The saddle carries a case packer's travelling mast on two rails. Datum: middle of the top face, x across the rails, y along travel.
- Below: four ball blocks centred at x ±200, y ±150, each with M8 threads 12 deep on a 40 mm square.
- Above: the mast's foot covers x −240 to −26, y ±200. M12 bolts at x −148, −98, −48 and y −178, 172; 10 mm dowels at (−123, −185) and (−73, 185).
- Belt clamp: M8 screws at x 17 and 83, y ±56. Belt force reaches 3,500 N.
- Urethane buffers meet the front and rear edges, y ±220, at x −80, 9.5 mm below the top.
- At the rear end of travel a fixed plate at x 83 to 93 reaches 5 mm inside the rear edge, and the buffer still gives.
- Three fixed proximity switches along the travel sense the side edge at x 240, across a 2 mm gap, 9.5 mm below the top.
- Load: about 350 kg, with its centre some 530 mm ahead of the middle; 130 kg of it, the loaded arm, acts 685 mm ahead.
- Indoors; 40 a year.

The saddle must tie four blocks into one stiff, flat seat while the load hangs well ahead of them. A single S235 plate, 480 × 440 mm, does this without welds that could warp it. It is laser cut and ground to 19 mm.

The block screws sit in 15 mm counterbores 9 mm deep. Their heads must lie below the top, because the mast's foot covers half of them; 10 mm of plate remains under each head. The M12 and M8 threads go straight into the plate, so no nuts are needed between the rails. The dowel bores are 9.97 mm for a press fit, and fix the mast's position whatever play its bolts have.

A notch 30 mm wide and 25 mm deep in the rear edge clears the fixed plate, with 20 mm left for the buffer to give. Two rounded windows, 110 × 200 and 90 × 170 mm, lie between the bolt patterns.

The model, in build123d:

```python
"""Saddle."""

from build123d import *

CLEAR = {4: 4.5, 5: 5.5, 6: 6.6, 8: 9, 10: 11, 12: 13.5, 14: 15.5, 16: 17.5}
RAIL_MID_X = -250
RAIL_GAUGE = 400
RUNNER_SPAN = 300
RUNNER_BOLTS = 40
SADDLE_W = 480
SADDLE_L = 440
SADDLE_T = 19
DOWEL_SEAT = 9.97
BELT_X = -200
MOUNT_AT, MOUNT_T = 33, 10
CLAMP_BOLTS = (66, 112)
MAST_X = -383
PX = (1, 0, 0)
PY = (0, 1, 0)
PZ = (0, 0, 1)
CUT = Mode.SUBTRACT


def row(count, pitch, mid=0):
    return [mid + (k - (count - 1) / 2) * pitch for k in range(count)]


def corners(a, b, mid=(0, 0)):
    return [(u, v) for u in row(2, a, mid[0]) for v in row(2, b, mid[1])]


RUNNER_HOLES = [p for mid in corners(RAIL_GAUGE, RUNNER_SPAN) for p in corners(RUNNER_BOLTS, RUNNER_BOLTS, mid)]
MAST_BOLTS = [(x, y) for x in (-15, 35, 85) for y in (-178, 172)]
MAST_DOWELS = [(10, -185), (60, 185)]


def pad(sketch, axis, a, b, mode=Mode.ADD):
    """Extrudes a sketch from a to b. Its two coordinates are y, z along X; x, z along Y; x, y along Z."""
    plane, way = {"X": (Plane.YZ.offset(a), PX), "Y": (Plane.XZ.offset(-a), PY), "Z": (Plane.XY.offset(a), PZ)}[axis]
    extrude(plane * sketch, amount=b - a, dir=way, mode=mode)


def oblong(w, h, r=0, at=((0, 0),)):
    with BuildSketch() as sketch:
        with Locations(*at):
            RectangleRounded(w, h, r) if r else Rectangle(w, h)
    return sketch.sketch


def discs(d, at=((0, 0),)):
    with BuildSketch() as sketch:
        with Locations(*at):
            Circle(d / 2)
    return sketch.sketch


def holes(d, at, axis, a, b):
    pad(discs(d, at), axis, min(a, b), max(a, b), CUT)


shift = MAST_X - RAIL_MID_X
with BuildPart() as p:
    pad(oblong(SADDLE_W, SADDLE_L, 10), "Z", -SADDLE_T, 0)
    pad(oblong(110, 200, 25, [(shift, 0)]), "Z", -SADDLE_T, 0, CUT)
    pad(oblong(90, 170, 25, [(160, 0)]), "Z", -SADDLE_T, 0, CUT)
    pad(oblong(30, 50, 10, [(BELT_X + MOUNT_AT + MOUNT_T / 2 - RAIL_MID_X, SADDLE_L / 2)]), "Z", -SADDLE_T, 0, CUT)  # clears the fixed plate while the buffer gives
    with Locations(*RUNNER_HOLES):
        CounterBoreHole(CLEAR[8] / 2, 7.5, 9)
    holes(12, [(x + shift, y) for x, y in MAST_BOLTS], "Z", -SADDLE_T, 0)
    holes(DOWEL_SEAT, [(x + shift, y) for x, y in MAST_DOWELS], "Z", -SADDLE_T, 0)
    holes(8, corners(*CLAMP_BOLTS, (BELT_X - RAIL_MID_X, 0)), "Z", -SADDLE_T, 0)

result = p.part
```
